- One of the boom's two side plates on a toy excavator. Datum: the lower pivot; x runs to the upper pivot.
- It turns on 4 mm bushes at x = 0 and x = 117 mm. An M3 screw is clamped to it at x = 80 mm.
- The boom moves between 4° and 61° above level.
- A lifting spring (free length 41 mm, 0.31 N/mm) is anchored 65.5 mm below and 12 mm behind the lower pivot. It must lift the boom with at least 80 N mm everywhere, and more towards the bottom.
- A second spring (65 mm free, 0.14 N/mm) runs along the boom's upper side. Its far end moves between x = 108 and 126 mm, 9 to 13 mm above the centre line. It must pull at least 5 N.
- A cylinder bends the boom by up to 260 N mm at the screw, shared by two plates.
- 5,000 a year, for indoor use.

Two pivots, a clamped screw and two spring anchors all lie in one plane, so one laser-cut plate of 3 mm plywood does it all, with no brackets.

The bar is 13 mm wide and runs 6 mm past each pivot. Its bores are 4.2 mm, to turn on the bushes; the screw hole is 3.3 mm. At that hole 130 N mm gives 1.6 MPa.

The lifting spring's lug stands 12.5 mm behind the lower pivot and 10 mm above the centre line. With the boom up, the spring pulls 5.8 N at 15 mm, or 87 N mm. With it down, it pulls 10.5 N at 13 mm, or 137 N mm, where the arm reaches out furthest.

The second lug, at x = 2 mm and 11 mm above the line, stretches its spring to between 106 and 124 mm, so it pulls 5.8 to 8.3 N. Both lugs are 7 mm wide with 2.3 mm holes, leaving 2.35 mm of wood round the hook.

The part in FreeCAD (millimetres):

```python
"""Far boom side. The lower pivot is the origin; y points to the boom's underside, so the spring lugs on top have negative y."""

import math

import FreeCAD as App
import Part
from FreeCAD import Vector

T = 3  # birch plywood
GAP = 0.3
CUT = 0.1  # how far a cut edge may stray
PIVOT, SMALL_HOLE = 3 + GAP, 2 + GAP  # for M3 and M2 screws
BUSH_D = 4
BORE = BUSH_D + 2 * CUT  # where plywood turns on a bush
BAR_W, BAR_END, BAR_R = 13, 6, 5
BOOM_L = 117
BOOM_PIN = 80
BOOM_HOOK, STICK_HOOK, LUG_W = (-12.5, -10), (2, -11), 7  # hook holes of the lifting spring and of the second spring, and the width of their lugs

side = Part.makeBox(BOOM_L + 2 * BAR_END, BAR_W, T, Vector(-BAR_END, -BAR_W / 2, -T / 2))
upright = [e for e in side.Edges if abs(e.Vertexes[0].Z - e.Vertexes[1].Z) > T / 2]
side = side.makeFillet(BAR_R, upright)

lugs = []
for x, y in (BOOM_HOOK, STICK_HOOK):
    dx, dy = x, y + BAR_W / 2  # from the bar's upper edge, at y = -BAR_W / 2, to the hook
    length, r = math.hypot(dx, dy), LUG_W / 2
    outline = Part.Wire([
        Part.LineSegment(Vector(0, -r, 0), Vector(length, -r, 0)).toShape(),
        Part.Arc(Vector(length, -r, 0), Vector(length + r, 0, 0), Vector(length, r, 0)).toShape(),
        Part.LineSegment(Vector(length, r, 0), Vector(0, r, 0)).toShape(),
        Part.Arc(Vector(0, r, 0), Vector(-r, 0, 0), Vector(0, -r, 0)).toShape(),
    ])
    lug = Part.Face(outline).extrude(Vector(0, 0, T))
    lug.Placement = App.Placement(
        Vector(0, -BAR_W / 2, -T / 2),
        App.Rotation(Vector(0, 0, 1), math.degrees(math.atan2(dy, dx))),
    )
    lugs.append(lug)
side = side.multiFuse(lugs).removeSplitter()

holes = [
    Part.makeCylinder(d / 2, T + 2, Vector(x, y, -T / 2 - 1))
    for (x, y), d in (
        ((0, 0), BORE),
        ((BOOM_L, 0), BORE),
        ((BOOM_PIN, 0), PIVOT),
        (BOOM_HOOK, SMALL_HOLE),
        (STICK_HOOK, SMALL_HOLE),
    )
]
result = side.cut(holes)
Part.show(result)
```
